Fine dust slips past the roller of a robot vacuum. A lip must trail on the floor behind the roller and hold the dust there for the suction.
- Holder: a groove 1.5 mm wide, 2 deep and 135 long, open downward, its mouth 6.6 above the floor.
- The roller's opening in front of the groove is 134.6 wide.
- The driving wheels are 65 in diameter, and their axle is 4.6 in front of the groove's middle. They lift the holder over sills.
- Motion: 0.27 m/s forwards, short moves backwards, on hard floor and short carpet.
- It must give way to sills of 10 mm without tearing out or stopping the robot.
- Water from mopping may reach it.
- Yearly need: 60,000.

The section is the same along the whole width, so I extrude it in rubber and cut it to 134.6 mm, the width of the opening. No mould is needed.

Its foot is 1.4 mm thick, fills the 2 mm depth of the groove and is glued there. Below the groove the lip curves rearward, so that it trails when the robot drives forwards. It thins from 1.4 mm at the groove to about 0.6 at the tip, which lies some 3 mm behind the groove's middle. The thin end bends first, so there is little drag.

The free tip is 7.6 mm below the groove's mouth, 1 mm more than the height of the mouth above the floor, so the lip presses on the floor. The height of an extruded section varies by a few tenths of a millimetre, and a lip that only just reached the floor would leave a gap for fine dust wherever it was short or the floor hollow. With the extra 1 mm, a lip that is 0.3 mm short is still bent by 0.7, and follows hollows up to that depth.

The wheels have climbed a sill by the time the lip meets it, so the gap above the sill is still about 6.6 mm. The sill pushes the lip back in the direction in which it already leans, and it folds into that gap. In reverse it has to flip over; the short moves allow that, but wear there should be tried.

The model, in CadQuery:

```python
"""Squeegee. A rubber lip that trails on the floor behind the roller, and folds back on a sill; x = 0 is the middle of its groove."""

import cadquery as cq

WALL = 2
ROLLER_Y = 64.5
GUARD_LOW = 6.6
SQUEEGEE_T = 1.4
PRESS = 1  # the free lip reaches this far below the floor, which bends it

CAP_T = 2
GUARD_REACH = ROLLER_Y + CAP_T + 0.8

half, top = SQUEEGEE_T / 2, GUARD_LOW + WALL
result = (
    cq.Workplane("XY")
    .moveTo(half, top)
    .lineTo(-half, top)
    .lineTo(-half, GUARD_LOW - 0.6)
    .threePointArc((0.4, 2.6), (2.8, -PRESS))
    .lineTo(3.3, 0.4 - PRESS)
    .threePointArc((1.3, 2.9), (half, GUARD_LOW - 0.6))
    .close()
    .extrude(GUARD_REACH, both=True)
)
```
